Two push buttons of a control station each have a greased stem that slides in a sleeve, and this ring keeps dust and splashed water from passing down between them (IP54). It sits in a groove of the stem, 8 mm in diameter and 2 mm high between shoulders of about 10.2 mm, and runs in a plastic bore that tapers between 10.5 and 10.6 mm over strokes of 4.5 and 6.3 mm; one stem also turns by 45 degrees. The buttons return by spring, so drag must stay low, and on one stem the ring has to pass over the shoulder to reach its groove; 200,000 are needed a year.

Low drag on a tapering bore calls for a lip, not a solid ring squeezed between stem and sleeve. The lip flares to 11.1 mm and grows to about 11.3 mm when the ring is stretched on its seat, which leaves 0.35 to 0.4 mm of interference on the radius over both strokes. It bends to follow the taper. It points up, towards the weather, so water pressing on it pushes it against the sleeve.

The body is 1 mm high. Its outside stays at 9.9 mm over this 1 mm and flares only above it; stretched to about 10.15 mm, it clears the sleeve by at least 0.17 mm a side. An outside that flared from the foot up would reach 10.5 mm at the body's top, about 10.75 mm once stretched, and the sleeve would squeeze the solid ring there by about 0.1 mm a side and add drag. The lip is 0.6 mm wide from root to edge, so that it has no thin root to tear. Its 7.7 mm bore is stretched by 4% on the 8 mm seat, which keeps it tight there. With the lip it is 1.8 mm high. The sleeve bends the lip more upright, which raises its outer edge by almost 0.3 mm, to about 2.1 mm. The edge then stands beside the upper shoulder, in the gap to the sleeve, and the lip's end slopes down to about 2 mm at the shoulder, so that no play is left there. If the first rings drag, the lip must be made 0.1 mm lower.

To pass a 10.2 mm shoulder the ring must stretch by a third, which silicone does easily. It is pressed from a weighed charge, with the parting at the lip's end face.

CAD program (CadQuery, mm):

```python
"""Stem seal. A ring that is stretched over the stem; its greased lip points to the weather and presses on the sleeve"""

import cadquery as cq

SLEEVE_BORE = 10.5
SEAT_D = 8
SEAT_Z = 0.6
HUB_Z = 2.6
ACROSS = "XZ"  # sketches in x and z


def turned(*points):
    """A profile of (r, z) revolved about z."""
    return cq.Workplane(ACROSS).polyline(points).close().revolve(360, (0, 0, 0), (0, 1, 0))


# The body's outside is straight and clears the sleeve; the lip's edge rises beside the upper shoulder as it bends
bore, heel, lip, top = SEAT_D / 2 - 0.15, SEAT_D / 2 + 0.95, SLEEVE_BORE / 2 + 0.3, HUB_Z - 0.2
seal = turned((bore, SEAT_Z), (heel, SEAT_Z), (heel, SEAT_Z + 1), (lip, top), (lip - 0.6, top), (heel - 0.6, SEAT_Z + 1), (bore, SEAT_Z + 1))

result = seal
```
